Behind a window in a breaker's front, this flag shows whether the contacts are open or closed. It sits on the main shaft, 29.95 mm in diameter, whose axis is the datum. The window, 20 wide and 12 high, has its centre 111 mm in front and 19 mm above; the cover's inner face is 109.5 mm in front. Closing turns the shaft's front side down by 40° in about 30 ms.

The shaft is already in place when the flag is fitted from the front. It has an M5 hole 2 mm left of the window's centre, which points 25° below the line to that centre while open. Between 35 and 65 mm from the axis, levers reach to 1 mm left of the window's centre. More than 58 mm above the axis, stay at least 60 mm in front of it, clear of the trip coil's yoke. The latch axle's spacer, 24 mm in diameter, crosses 72 mm in front of the axis and 53 mm above. Beyond 100 mm from the axis, the trip trigger stands 11 mm left of the window's centre and the opening latch 11 mm right of it; the latch can float 0.5 mm to the left. Light parts stop more easily. 1,200 a year.

A ring could not go over a shaft that is already in place, so the flag has a saddle that covers one side of the shaft and is held by a single M5 screw. The screw bears on 3 mm of plastic and also sets the angle.

It is one moulding in flame-retardant ABS. From the saddle a web 3 thick runs out on the far left, 6 mm clear of the levers, to a rim at radius 107. That leaves 2.5 to the cover at the closest point. The rim is 20 wide and 3.4 thick. It carries two fields, 40° apart, one for each end of the swing. Each covers 8.6°, or 16 mm. Seen straight on, it reaches 0.9 past the window's upper edge and 2.9 past the lower one. So it fills the window's 12 if the flag stops a degree high, but only up to half a degree low; a whole degree low bares 0.9 at the top. Between them the rim is 0.6 lower, which keeps the two signs apart. The rim's faces have half a degree of draft, and a slide forms saddle and screw hole.

The rim is tight in two places. While open, its upper end with a square inner corner would stand 0.9 in front of the trip coil's yoke, and a shaft that stops a degree too far would drive it 0.6 into the yoke. A screw hole 5.5 wide would also let the flag turn 0.8° on the shaft, which could bring that end another 1.2 toward the yoke. So the hole is 5.1, which cuts this to 0.2, and the inner corner of that end has a bevel of 2 x 2. Together they leave 0.3 even with the shaft a degree too far. At its sides a rim 21 wide would have 0.5 to the trip trigger and 0.5 to the opening latch, but the latch can float by all of that and in the wider hole the flag could shift 0.25 on its screw, so they could rub. At 20 wide the rim has 1 on each side, and still 0.45 to the latch when that floats and the flag shifts by the 0.05 that the closer hole allows. It fills the window to within the same 0.05. The screw's head, 9.5 wide, clears the web by 0.25.

CAD program (build123d, mm):

```python
"""Position flag. X runs to the right along the shaft's axis, from the flag's left face. Its screw lies along Y, which points forward and 15 degrees down while the breaker is open, so Z points down. The rim has two raised fields: one stands behind the window while the contacts are open, the other while they are closed."""

from math import atan2, cos, degrees, dist, radians, sin, tan
from build123d import *

CUT = Mode.SUBTRACT


def polar(centre, radius, angle):
    return (centre[0] + radius * cos(radians(angle)), centre[1] + radius * sin(radians(angle)))


def heading(a, b):
    return degrees(atan2(b[1] - a[1], b[0] - a[0]))


O = (0, 0)
SIDES = (-1, 1)
RUN = 0.05  # off every shaft that turns in a reamed hole
FLAG_WINDOW = (20, 12)
DRAFT = 1
MAIN = (111, 151)
MAIN_D = 30
SWING = 40
FLAG_W, FLAG_R, FLAG_FIELD, FLAG_SCREW_X, FLAG_SCREW_ANGLE, FLAG_SADDLE = FLAG_WINDOW[0], MAIN[0] - 4, 8.6, 8, -25, 18  # a field's height in degrees
FLAG_BEVEL = 2  # keeps the rim's upper end off the trip coil's yoke
WAYS = {"X": (1, 0, 0), "Y": (0, 1, 0), "Z": (0, 0, 1)}


def across(axis, at):
    return {"X": Plane.YZ.offset(at), "Y": Plane.XZ.offset(-at), "Z": Plane.XY.offset(at)}[axis]


def outline(points):
    """A polygon; a third number rounds that corner."""
    if sum(a[0] * b[1] - b[0] * a[1] for a, b in zip(points, [*points[1:], points[0]])) < 0:
        points = points[::-1]
    corners = []
    for before, p, after in zip([points[-1], *points], points, [*points[1:], points[0]]):
        back, on, r = heading(p, before), heading(p, after), p[2] if len(p) > 2 else 0
        half = ((on - back + 180) % 360 - 180) / 2
        leg, crown = r / tan(radians(abs(half))), r / sin(radians(abs(half))) - r
        corners.append((polar(p, leg, back), polar(p, crown, back + half), polar(p, leg, on)))
    arcs = [Edge.make_three_point_arc(*corner) for corner in corners if dist(corner[0], corner[2]) > 1e-6]
    lines = [Edge.make_line(a[2], b[0]) for a, b in zip(corners, [*corners[1:], corners[0]]) if dist(a[2], b[0]) > 1e-6]
    with BuildSketch() as sketch:
        make_face(arcs + lines)
    return sketch.sketch


def sector(inner, outer, start, end):
    """Part of a ring about the origin, between two angles."""
    with BuildSketch() as sketch:
        with BuildLine():
            near, far = CenterArc(O, inner, start, end - start), CenterArc(O, outer, start, end - start)
            Line(near @ 0, far @ 0)
            Line(near @ 1, far @ 1)
        make_face()
    return sketch.sketch


def pad(axis, sketch, start, end, mode=Mode.ADD, draft=0):
    """The sketch extruded along an axis; with draft it narrows toward the end."""
    way = Vector(WAYS[axis]) * (1 if end > start else -1)
    face = (across(axis, start) * sketch).face()
    extrude(face if face.normal_at().dot(way) > 0 else -face, abs(end - start), taper=draft, mode=mode)


def rounds(axis, places, d, start, end, mode=Mode.ADD):
    with BuildSketch(across(axis, start)) as sketch:
        with Locations(*places):
            Circle(d / 2)
    extrude(sketch.sketch, end - start, dir=WAYS[axis], mode=mode)


def holes(axis, places, d, start=-700, end=700):
    rounds(axis, places, d, start, end, CUT)


def cross_hole(x, angle, d, length=70):
    """A pin's hole through a shaft or hub on the X axis."""
    with Locations(Location((x, 0, 0), (angle - 90, 0, 0))):
        Cylinder(d / 2, length, mode=CUT)


inner, fields = FLAG_R - 3.4, (FLAG_SCREW_ANGLE - SWING, FLAG_SCREW_ANGLE)
with BuildPart() as part:
    pad("X", outline([(u, s * v) for s in SIDES for u, v in ((10, 11), (12, 13), (FLAG_SADDLE, 5.5))[::-s]]), 0, FLAG_SCREW_X + 5, draft=DRAFT)
    pad("X", Rot(0, 0, FLAG_SCREW_ANGLE) * outline([(10, -7), (inner + 1, -7), (inner + 1, 7), (10, 14)]), 0, 3)
    pad("X", sector(inner, FLAG_R, fields[0] - FLAG_FIELD / 2, fields[1] + FLAG_FIELD / 2), 0, FLAG_W, draft=DRAFT / 2)
    pad("X", sector(FLAG_R - 0.8, FLAG_R + 2, fields[0] + FLAG_FIELD / 2, fields[1] - FLAG_FIELD / 2), FLAG_W, 0, CUT, DRAFT / 2)
    pad("X", Rot(0, 0, fields[0] - FLAG_FIELD / 2) * outline([(inner - 1, -1), (inner + FLAG_BEVEL + 1, -1), (inner - 1, FLAG_BEVEL + 1)]), 0, FLAG_W, CUT, -DRAFT / 2)
    holes("X", [O], MAIN_D - RUN)
    cross_hole(FLAG_SCREW_X, 0, 5.1, 44)  # close on the M5 screw, which sets the flag's angle

result = part.part
```
